- Cover for a box with a safety relay on a laboratory bench. It is opened only for wiring.
- Datum: the box's front left corner, x to the right, y to the back.
- The box measures 137 x 156 mm outside. Pilot holes for 2.9 mm tapping screws lie 4.5 mm in from both edges at every corner.
- The relay inside is centred at x 68.5, and its face with the indicator lamps is at y 118. Its top lies 0.5 mm below the rim, so nothing may project inward there.
- The relay gives off 2.5 W, and its lamps must be visible from above and behind.
- The cover keeps the loose relay in its place if the box is knocked or turned over; the relay weighs 0.2 kg. Ribs 4 mm high on the box's floor, at both ends of the relay and before its lamp face, and the box's front wall stop it from sliding.
- Five a year. Dry room at 25 °C.

With only 0.5 mm over the relay, the inside must be flat, so this is a plain plate of 137 x 156 x 3 mm. It retains the relay simply by lying over it: the relay can rise only 0.5 mm, so it stays between the 4 mm ribs. If the box is turned over, the plate bears 0.2 kg, or 2 N, shared by four screws in 3.4 mm holes.

Heat and lamps share one set of openings. Seven slots, 2 mm wide and 24 mm long, lie 8 mm apart and are centred on the relay. They run from y 108.5 to 132.5, across the edge of the lamp face, so one can look down on the lamps and warm air can rise past them. The 6 mm bars between the slots keep the plate whole.

The upper edge has a 0.6 mm chamfer, which takes off the sharp corner. The plate is printed flat in PLA, without support.

CAD program (CadQuery, mm):

```python
"""Relay lid. x = 0 on the box's right side, y = 0 at its front, z = 0 under the box: the brief's x is 137 more."""

import cadquery as cq

M3_HOLE = 3.4
LID_T = 3
RELAY_BOX_W = 137
RELAY_BOX_L = 156
RELAY_BOX_H = 26
RELAY_L = 114.5
BOX_BOSS = 9

lid = (
    cq.Workplane("XY", origin=(-RELAY_BOX_W / 2, RELAY_BOX_L / 2, RELAY_BOX_H))
    .box(RELAY_BOX_W, RELAY_BOX_L, LID_T, centered=(True, True, False))
    .faces(">Z")
    .edges()
    .chamfer(0.6)
    .faces(">Z")
    .workplane()
    .rarray(RELAY_BOX_W - BOX_BOSS, RELAY_BOX_L - BOX_BOSS, 2, 2)
    .hole(M3_HOLE)
)

# vents before the relay's face, through which its lamps show
vents = (
    cq.Workplane("XY", origin=(-RELAY_BOX_W / 2, RELAY_L + 6, RELAY_BOX_H))
    .rarray(8, 1, 7, 1)
    .rect(2, 24)
    .extrude(LID_T)
)

result = lid.cut(vents)
```
